- Holds a small servo motor inside a robot's forearm, in line with a shaft that it drives through a disc coupling.
- Datum: the room's flat floor, h = 0; s across the room from the motor's axis, which lies at h = 31 mm.
- Motor: 60 mm flange, pilot 50 × 3, four M4 × 14 screws on a 70 mm circle through a 7 mm flange; mass 1.2 kg; peak torque 1.4 N m.
- The coupling begins 16 mm ahead of the motor's face.
- Floor, on one line across, 6 mm ahead of the motor's face: M5 threads at s = 36.5 and 58; 4 mm dowels, 4 mm proud, at s = 47 and −14.
- Side walls at s = −30.5 and 66.5; lid at h = 72.
- Two 5 mm leads pass lengthwise at h = 60 to 70, s = 30 to 46.
- Screws go in from the lid's side. The motor must return to the same place after service.
- 3,000 a year.

Torque and weight are small; position is what counts. I mill the bracket from 12 mm 6061-T6 plate standing on edge. It leaves 4 mm to the coupling, and needs no bending or welding that could pull the axis off.

The upright part is just large enough for the motor: 4.75 mm from the middle of each outer M4 thread to the edge. The 50 mm bore goes right through and centres the pilot. Under it 6 mm of metal remains above the floor.

From s = 29.5 outward the plate drops to a foot 10 mm high. That leaves the way free for the two leads, and room for a driver above both M5 screws. The screws therefore stand on one side of the motor only. The dowels make up for it: they are 61 mm apart, one of them under the motor, so the bracket cannot turn on its screws.

The dowel holes are reamed to 4.05 mm and 5 mm deep. The bracket slips on and off, and the motor comes back in line with its shaft.

The part in CadQuery (millimetres):

```python
"""J6 motor bracket. The room's floor is X = -31, and h runs from it toward -X; s is Z + 18. The motor's face bears on Y = 300, and its shaft points toward -Y."""

import math
import cadquery as cq

LEAD_IN = 0.5
DOWEL_SLIP = 0.05  # on the hole of the piece that is set onto its dowels
POINT = 140
CLEAR = {5: 5.5}


def tip(diameter, angle=POINT):
    return diameter / 2 / math.tan(math.radians(angle / 2))


MOTOR_PILOT, MOTOR_CIRCLE, MOTOR_SCREW = 50, 70, 4
BRACKET_FLOOR = -31
J6_BRACKET_Y, J6_BRACKET_SCREWS, J6_BRACKET_DOWELS = (288, 300), [(294, 18.5), (294, 40)], [(294, 29), (294, -32)]
J6_MOTOR_AT = (-62, -18)
J6_BRACKET_FOOT, J6_BRACKET_THICK = 10, J6_BRACKET_Y[1] - J6_BRACKET_Y[0]
J6_BRACKET_OUTLINE = [
    (BRACKET_FLOOR, -47.5),
    (BRACKET_FLOOR, 45.5),
    (BRACKET_FLOOR - J6_BRACKET_FOOT, 45.5),
    (BRACKET_FLOOR - J6_BRACKET_FOOT, 11.5),
    (-91.5, 11.5),
    (-91.5, -47.5),
]

part = (
    cq.Workplane("XZ", origin=(0, J6_BRACKET_Y[1], 0))
    .polyline(J6_BRACKET_OUTLINE)
    .close()
    .extrude(J6_BRACKET_THICK)
    .edges("|Y and (not <X)")
    .fillet(2)
    .edges("|Y and <X")
    .fillet(5)
)

# The motor's pilot bore, with its lead-in, and the tapped holes around it
part = (
    part.copyWorkplane(cq.Workplane("ZX", origin=(J6_MOTOR_AT[0], J6_BRACKET_Y[1], J6_MOTOR_AT[1])))
    .pushPoints([(0, 0)])
    .cskHole(MOTOR_PILOT, MOTOR_PILOT + 2 * LEAD_IN, 90)
    .polarArray(MOTOR_CIRCLE / 2, 45, 360, 4)
    .hole(MOTOR_SCREW)
)

# Screw holes through the foot
part = (
    part.copyWorkplane(cq.Workplane("YZ", origin=(BRACKET_FLOOR, 0, 0)))
    .pushPoints(J6_BRACKET_SCREWS)
    .hole(CLEAR[5])
)

# Blind dowel holes, ending in the drill's point
dowel = 4 + DOWEL_SLIP
dowel_hole = (
    cq.Workplane("XY")
    .polyline([(0, 0), (0, dowel / 2), (-5, dowel / 2), (-5 - tip(dowel), 0)])
    .close()
    .revolve(360, (0, 0, 0), (1, 0, 0))
)
for y, z in J6_BRACKET_DOWELS:
    part = part.cut(dowel_hole.translate((BRACKET_FLOOR, y, z)))

result = part
```
